A disperser's head and its counterweight hang on the two ends of one 04C roller chain. Design the piece that ties a chain end to its load; each machine has two, so we need 800 a year.

At one end the load is a steel shelf 6.35 mm thick with an M6 thread right through. At the other it is a steel bar with an M6 thread 15 mm deep. In both cases the chain's last pin is centred 15 mm above the threaded face. That face is the datum.

The pin is 2.3 mm thick and belongs to a connecting link. The link's side plates are 4.8 mm apart with round ends of 2.9 mm radius, and must be free to swing. The next roller, 3.3 mm across, is 6.35 mm further up. The pin has to end up parallel to the chain wheels' axles and stay so.

The chain pulls with 81 N, or about 180 N if someone shoves the unlocked head down. Dry indoor air.

An M6 stud with an eye suits both threads, so one part serves both ends. It is turned from 11SMnPb30, which cuts cleanly and needs no welding here, then milled, cross-drilled and zinc-plated against rust.

The stud is 27 mm long, with 24 mm below the eye. That puts 9 mm into the load. The 15.5 mm thread also leaves room for a 5.2 mm locknut on the face, so the eye can be turned in line with the axles and locked there.

Two flats leave a tongue 3 mm thick, with 0.9 mm on each side between the link's plates. The flats run 3.5 mm below the eye's centre, so the plates' 2.9 mm ends swing clear of the shoulder. The tongue ends 3 mm above the centre, 1.7 mm short of the next roller.

The hole is 2.4 mm for the 2.3 mm pin. About 10 mm² of steel is left beside it: 180 / 10 = 18 MPa.

The model, in OpenSCAD:

```openscad
// Chain anchor. An M6 stud; the origin is its eye, and its tongue lies between the plates of an 04C link.

$fn = 96;

ANCHOR_L = 24;
ANCHOR_EYE = 3;
ANCHOR_TONGUE = 3;
ANCHOR_HOLE = 2.4;
ANCHOR_R = 3;
ANCHOR_CHAMFER = 0.7;
eps = 0.01;

module stud() {
    rotate_extrude()
        polygon([
            [0, -ANCHOR_L],
            [ANCHOR_R - ANCHOR_CHAMFER, -ANCHOR_L],
            [ANCHOR_R, -ANCHOR_L + ANCHOR_CHAMFER],
            [ANCHOR_R, ANCHOR_EYE],
            [0, ANCHOR_EYE]
        ]);
}

module anchor() {
    difference() {
        stud();
        // flats on both sides of the tongue
        for (side = [-1, 1])
            translate([side * (ANCHOR_TONGUE + 6) / 2, 0, 0])
                cube([6, 6 + 2 * eps, 2 * ANCHOR_EYE + 1], center = true);
        // eye
        rotate([0, 90, 0])
            cylinder(d = ANCHOR_HOLE, h = 2 * ANCHOR_R + 1, center = true);
    }
}

anchor();
```
